- Turned by a gloved hand through 90°, it swings a steel hook that locks a drone's hinged nose.
- Datum: inner face of the cup that holds it, on the spindle's axis; z outward.
- Cup: 11.4 mm bore from z = 0 to 13, then an open recess of 26 mm diameter. The recess's rim is flush with the nose's slanting skin, at about z = 22 to 36.
- A wave washer, 11.4 x 20 mm, lies on the recess floor. It gives 25 N at 0.6 mm height, which keeps the latch from turning by itself.
- Hook: 2 mm sheet against the cup's inner face, with a 7.8 mm square hole. Its arm points 45° off the horizontal at either end of the turn, square with the hole's sides.
- The grip should stand upright when the nose is locked and level when it is free, so that the crew can see the state.
- Rain, dust. 60 a year.

The knob has to enter from outside and drive a hook on the inside, so everything behind the grip must pass an 11.4 mm bore. The stem is 11 mm. Its end is a 7.6 mm square, 10.7 mm across the corners, which still goes through. The square is 1.9 mm long, just short of the hook's 2 mm, so a washer under a tapping screw clamps the hook against the stem and not against the square. The screw cuts its thread in a 2.7 mm hole up the middle.

Outside, a 24 mm disc clears the recess by 1 mm all round and sits 0.6 mm off its floor, the height at which the wave washer gives 25 N. A bar 22 x 5 mm stands 35 mm above the disc, with rounded ends. Its top, at z = 51.6, is about 16 mm clear of the rim's highest point, so a gloved hand grips it outside the recess. A bar only 12 mm high would be too low: its top, at z = 28.6, would be about level with the skin, and the recess leaves only 10.5 mm on either side of it, where a gloved fingertip needs about 20. The bar is turned 45° from the square, which makes it upright when the hook is home. But the square also goes in a quarter turn out, and the grip would then show an open latch as locked. So before the screw goes in, the fitter turns the hook open, against the cup's stop, and sees that the grip lies level; if it stands upright, the knob goes in again a quarter turn round. The check is made at that end because the pin that stops the hook at home is on the fuselage, out of reach until the nose is on.

Sintered PA12 gives stem, square and grip in one piece without a mould.

The part in FreeCAD (millimetres):

```python
"""Latch knob. Z points out of the nose from the cup's inner face."""

import FreeCAD as App
import Part
from FreeCAD import Vector

LATCH_D = 30
LATCH_FLOOR = 13
LATCH_ANGLE = 225
LATCH_STEM = 11
LATCH_SQUARE = 7.6
Z = Vector(0, 0, 1)


def rod(at, way, d, length):
    return Part.makeCylinder(d / 2, length, at, way)


HOOK_THICK = 2

disc = Part.makeCylinder(LATCH_D / 2 - 3, 3, Vector(0, 0, LATCH_FLOOR + 0.6))

grip = Part.makeBox(22, 5, 38, Vector(-11, -2.5, LATCH_FLOOR + 0.6))  # 35 above the disc, so that a gloved hand grips it outside the recess
top_ends = [e for e in grip.Edges if e.CenterOfMass.z > LATCH_FLOOR + 38 and e.Length < 6]
grip = grip.makeFillet(6, top_ends)
grip = grip.rotated(Vector(0, 0, 0), Z, -LATCH_ANGLE % 90)

stem = Part.makeCylinder(LATCH_STEM / 2, LATCH_FLOOR + 1)
square = Part.makeBox(
    LATCH_SQUARE, LATCH_SQUARE, HOOK_THICK - 0.1,
    Vector(-LATCH_SQUARE / 2, -LATCH_SQUARE / 2, -(HOOK_THICK - 0.1)),
)

part = disc.multiFuse([grip, stem, square]).removeSplitter()
part = part.cut(rod(Vector(0, 0, -HOOK_THICK), Z, 2.7, 14))

result = part
Part.show(result)
```
